A tote on a robot's roller deck runs against a plastic front wall. This piece stands behind that wall and takes the push. Datum: the stop's rear face x = 0, forward negative; deck frame underside z = 0; centreline y = 0.

- Deck rails: inner faces at y = ±278, front ends at x = −4, there from z = 8 to z = 71.
- The wall's back leans forward: x = 4 at z = 53, x = 0.7 at z = 91.
- Tote: 400 wide, lower edge at z = 75, pushing with up to 200 N.
- The deck cover surrounds the front. Its inner corners have a radius of about 70, centred at x = 31, y = ±226.
- The cover is held by M4 screws from below at x = −34, y = ±150; a camera by M4 at x = −18, y = ±35.
- Two antennas are stuck on the stop's toe at x = −21, y = ±70. Their leads pass rearward, above z = 20. The camera's lead comes up behind the stop, at x = 10.
- 100 a year.

The push has to reach two rails 556 mm apart. A folded sheet of 2.66 mm S235, welded between them, does this without tooling.

The upright face is 91 mm high. The leaning wall meets its upper bend first, at about z = 86 and after 1.1 mm, and there a 15 mm lip is folded forward. Three windows, 120 x 57 mm, pass the leads and save weight. They leave a 16 mm band under the lip.

Suppose band and lip carry everything. With 200 N spread over 400 mm the moment is 200 x (556/4 − 400/8) = 17.8 N m. The angle's modulus is about 143 mm³, so the stress is 125 MPa, about half of yield. The uprights between the windows help further. The rails end below the band, so the flat ends of the upright, welded over a height of 63 mm, pass 100 N to each. Over the last 18 mm, which have no lip, this bends them with 1.8 N m (24 MPa) and twists them with about 100 x 46 N mm = 4.6 N m (31 MPa), so they hold too.

A toe folded forward at the bottom takes the cover's screws in 4.5 mm holes and the camera's clinch nuts in 5.4 mm holes. Toe and lip stop at y = ±200 and ±260, to clear the cover's round corners.

The part in FreeCAD (millimetres):

```python
"""Front stop. The steel behind the front wall, which takes the tote's push.
The origin is the whole robot's: the brief's datum lies at x = -427, z = 615."""

import math
import FreeCAD as App
import Part
from FreeCAD import Vector

WALL = 3  # ABS after forming
DRAFT = 1  # degrees
LEAN = math.tan(math.radians(DRAFT))
GLUE_LINE = 0.15
CLINCH_HOLE = 5.4
DECK_Z = 612
DECK_FRONT = -471
DECK_HALF = 301
ROLLER_D, ROLLER_Z = 60, 660
RAIL_T = 2.66
RAIL_Y = 278
RAIL_Z = 615
RAIL_TOE = 296.5
STOP_PLATE_X, STOP_PLATE_TOP, STOP_TOE_HALF, STOP_LIP = -427, 706, 200, (15, 260)
STOP_WINDOW_Y, STOP_WINDOW_HALF = (-165, 0, 165), 60
FRONT_BOSS_Y = 150
DECK_BOSS_REACH = 7
CAMERA_X = -422
CAMERA_SCREWS = (-23, 35)
CLEAR = {3: 3.4, 4: 4.5, 5: 5.5, 6: 6.6, 8: 9}
BOTH = (-1, 1)


def drill(places, d, depth):
    return [Part.makeCylinder(d / 2, depth, place) for place in places]


def block(xs, ys, zs):
    return Part.makeBox(abs(xs[1] - xs[0]), abs(ys[1] - ys[0]), abs(zs[1] - zs[0]),
                        Vector(min(xs), min(ys), min(zs)))


def window(ys, zs, r):
    box = block((STOP_PLATE_X - RAIL_T, STOP_PLATE_X), ys, zs)
    return box.makeFillet(r, [e for e in box.Edges if e.BoundBox.XLength > RAIL_T / 2])


def bend(shape, r, corners):
    """Round the edges along y that run through the given (x, z) corners."""
    edges = [e for e in shape.Edges if e.BoundBox.YLength > RAIL_Y
             and any(math.hypot(e.CenterOfMass.x - x, e.CenterOfMass.z - z) < 0.01 for x, z in corners)]
    return shape.makeFillet(r, edges)


CAMERA_HOLES = [Vector(CAMERA_X + CAMERA_SCREWS[0], side * CAMERA_SCREWS[1], RAIL_Z) for side in BOTH]
BOSS_Z = RAIL_Z + RAIL_T
BOSS_INSET = WALL + GLUE_LINE + (BOSS_Z - DECK_Z) * LEAN + DECK_BOSS_REACH
FRONT_BOSS_HOLES = [Vector(DECK_FRONT + BOSS_INSET, side * FRONT_BOSS_Y, RAIL_Z) for side in BOTH]

toe, lip = DECK_FRONT + DECK_HALF - RAIL_TOE, STOP_PLATE_X - STOP_LIP[0]
outside = [(toe, RAIL_Z), (STOP_PLATE_X, RAIL_Z), (STOP_PLATE_X, STOP_PLATE_TOP), (lip, STOP_PLATE_TOP)]
inside = [(lip, STOP_PLATE_TOP - RAIL_T), (STOP_PLATE_X - RAIL_T, STOP_PLATE_TOP - RAIL_T),
          (STOP_PLATE_X - RAIL_T, RAIL_Z + RAIL_T), (toe, RAIL_Z + RAIL_T)]
section = [Vector(x, -RAIL_Y, z) for x, z in outside + inside]
stop = Part.Face(Part.makePolygon(section + section[:1])).extrude(Vector(0, 2 * RAIL_Y, 0))
stop = bend(stop, 2 * RAIL_T, outside[1:3])
stop = bend(stop, RAIL_T, inside[1:3])

cuts = []
for side in BOTH:
    cuts.append(block((toe, STOP_PLATE_X), (side * STOP_TOE_HALF, side * RAIL_Y), (RAIL_Z, RAIL_Z + 3 * RAIL_T)))
    cuts.append(block((lip, STOP_PLATE_X), (side * STOP_LIP[1], side * RAIL_Y), (STOP_PLATE_TOP - 3 * RAIL_T, STOP_PLATE_TOP)))
for y in STOP_WINDOW_Y:
    cuts.append(window((y - STOP_WINDOW_HALF, y + STOP_WINDOW_HALF), (RAIL_Z + 18, ROLLER_Z + ROLLER_D / 2), 10))
cuts += drill(FRONT_BOSS_HOLES, CLEAR[4], RAIL_T)
cuts += drill(CAMERA_HOLES, CLINCH_HOLE, RAIL_T)
for tool in cuts:
    stop = stop.cut(tool)

result = stop.removeSplitter()
Part.show(result)
```
